- A stop button sits on a steel tab inside a vehicle, behind a 44 mm hole in the plastic cover. This part lines the space between them, so that no finger or dirt gets to the wiring.
- From the tab's outer face, the cover's inside is 42 mm away at its nearest point round the hole and, as it slopes, 49 mm at its farthest, toward the vehicle's middle. The cover must lift off freely.
- The tab is 4 mm thick, with a 22.5 mm hole and a notch 3.2 wide that reaches 12.85 from the axis.
- The button clamps the part to the tab. It accepts 5 mm of panel in all. Its collar is 29.5 mm across, its lug lies in the notch, and its 30 mm head rises 39 mm above the collar's seat.
- The same part serves a rotary switch with the same mounting.
- Indoor use, with knocks from hands and tools; 600 a year.

This is a round cup, and 600 a year is bar work, so I turn it from black acetal, which cuts cleanly and takes knocks.

The button decides the floor. With a 4 mm tab only 1 mm is left under the collar, too thin for the whole base. The floor is therefore 3 mm, with a 30 mm recess that leaves 1 mm just where the collar clamps. The hole and its notch repeat the tab's, so the lug passes through both and nothing turns.

The tube is 46 mm outside and 42 inside. It is wider than the cover's hole, so the outer 1 mm of its edge hides behind the cover, and it leaves 6 mm round the button's head. Its short side, 40 mm long, ends level with the head.

A square end, 40 mm long all round, would stay 2 mm short of the cover at the nearest point but 9 mm at the farthest: too narrow for a finger, but dirt gets through. The end is therefore milled on a slant, from 40 mm long on the vehicle's outer side to 46 toward its middle. That alone would leave 2 to 3 mm, but the cover also leans back 3 degrees, which is 1.2 mm up or down from the tube's axis, so about 1 to 4 mm are left.

I ask the cover's designer to close them with a ring of brush pile, 5 mm high, 44 inside and 54 outside, glued inside the cover round the hole. Without it, dirt still gets in. The cover lifts straight up, across the tube's end: foam would catch under the tube, but the hairs bend and let it go.

On the vehicle's other side the cover slopes the other way. The tab's notch points up on both sides, so the floor has a second notch opposite the first: turned half round, the same part fits there, for a button or the switch. Put in the wrong way round, its long side keeps the cover from going on, so the mistake shows.

The model, in build123d:

```python
"""Button guard."""

from build123d import *

BUTTON_WELL = 44
STOP_HOLE = 22.5
STOP_COLLAR = 29.5
STOP_NOTCH = (3.2, 12.85)  # the panel hole's notch against turning: its width, and its floor from the axis
GUARD_D, GUARD_L, GUARD_FLOOR, GUARD_SEAT = 46, 40, 3, 1  # the collar lies in a recess, so that seat and tab make 5
GUARD_LONG = 46  # the end slants with the cover, from GUARD_L on +y to this on -y, toward the vehicle's middle


def outline(points, plane=Plane.XY):
    """A sketch through corners (x, y) or (x, y, radius)."""
    area = sum(a[0] * b[1] - a[1] * b[0] for a, b in zip(points, [*points[1:], points[0]]))
    with BuildSketch(plane) as sketch:
        Polygon(*[p[:2] for p in (points if area > 0 else points[::-1])], align=None)
        for p in points:
            if len(p) > 2 and p[2]:
                fillet(sketch.vertices().sort_by_distance((*p[:2], 0))[0], p[2])
    return sketch.sketch


def section(points):
    """The half section (radius, z) of a round piece."""
    return outline(points, Plane.XZ)


def keyed_hole(plane=Plane.XY):
    """A 22 mm panel hole, with its notch toward +x."""
    with BuildSketch(plane) as hole:
        Circle(STOP_HOLE / 2)
        Rectangle(STOP_NOTCH[1], STOP_NOTCH[0], align=(Align.MIN, Align.CENTER))
    return hole.sketch


def guard_section():
    recess = STOP_COLLAR / 2 + 0.25
    top = GUARD_LONG + 1  # the slant is cut from this
    return [(STOP_HOLE / 2, 0), (GUARD_D / 2, 0), (GUARD_D / 2, top), (BUTTON_WELL / 2 - 1, top), (BUTTON_WELL / 2 - 1, GUARD_FLOOR), (recess, GUARD_FLOOR), (recess, GUARD_SEAT), (STOP_HOLE / 2, GUARD_SEAT)]


with BuildPart() as guard:
    revolve(section(guard_section()), Axis.Z)
    split(bisect_by=Plane((0, 0, (GUARD_L + GUARD_LONG) / 2), (1, 0, 0), (0, GUARD_LONG - GUARD_L, GUARD_D)), keep=Keep.BOTTOM)
    for turn in (0, 180):  # with two notches it also fits the vehicle's other side, turned half round
        extrude(keyed_hole(Plane.XY.rotated((0, 0, turn))), GUARD_SEAT, mode=Mode.SUBTRACT)

result = guard.part
```
